Inside a robot's wrist, torque for the tool's rotation crosses from a bevel gear to a spur gear on a short common shaft. Positions are in mm from the bevel gear's end.

- Bevel gear: bore Ø17, keyed, from 0 to 24, pressed on at the bench.
- Ball bearing: 17 × 30 × 7, from 60 to 67, pressed on at the bench.
- Spur gear: bore Ø17, keyed, from 67 to 93. It goes on last, inside the wrist, where nothing can back the shaft against a press; retaining compound is allowed.
- Keys: 5 × 5 × 16.
- Nothing may stand past either gear's outer end.
- Torque: 28 Nm at peak, reversing; 2,790 rpm.
- Each wrist holds two, so 600 a year.

With three 17 mm bores in a row, a straight bar needs no turned steps. It is sawn to 93 mm, chamfered 1 mm at both ends, keyseated and ground. At 28 Nm the plain section sees 16 × 28,000 / (π × 17³) = 29 MPa. The keyseats raise this locally, and the load reverses, so the bar is 42CrMo4 and not mild steel.

Grinding makes two fits on one nominal diameter. Up to 67 mm the shaft is 17.012 mm, a light press for bevel gear and bearing. Beyond that it is 16.98 mm, so the spur gear slides on by hand and is held by its key and retaining compound.

Both keyseats are 3 mm deep. They are centred at 12 and 80 mm, in the middle of the bevel gear and of the spur gear. Each key carries 28 / 0.0085 = 3.3 kN.

The part in CadQuery (millimetres):

```python
"""Cross shaft, along z. The bevel gear's end, from which the brief measures, lies at z = 21."""

import cadquery as cq

SHAFT_LEAD_IN = 1
PRESS = 0.02
LIGHT_PRESS = 0.012
GEAR_FLOOR = 88
GEAR_FACE = 116

d, start, change, end, keys = 17, 21, GEAR_FLOOR, GEAR_FACE - 2, (33, GEAR_FLOOR + 13)
wide, high, long, depth = 5, 5, 16, 3

# The press fit and the sliding fit of the shaft
press, sliding = (d + LIGHT_PRESS) / 2, (d - PRESS) / 2

result = (
    cq.Workplane("XZ")
    .polyline([
        (0, start),
        (d / 2 - SHAFT_LEAD_IN, start),
        (press, start + SHAFT_LEAD_IN),
        (press, change),
        (sliding, change),
        (sliding, end - SHAFT_LEAD_IN),
        (d / 2 - SHAFT_LEAD_IN, end),
        (0, end),
    ])
    .close()
    .revolve(360, (0, 0), (0, 1))
)

# Where the keys lie on the shaft
for z in keys:
    key = cq.Workplane("YZ", origin=(d / 2 - depth, 0, z)).slot2D(long, wide, 90).extrude(high)
    result = result.cut(key)
```
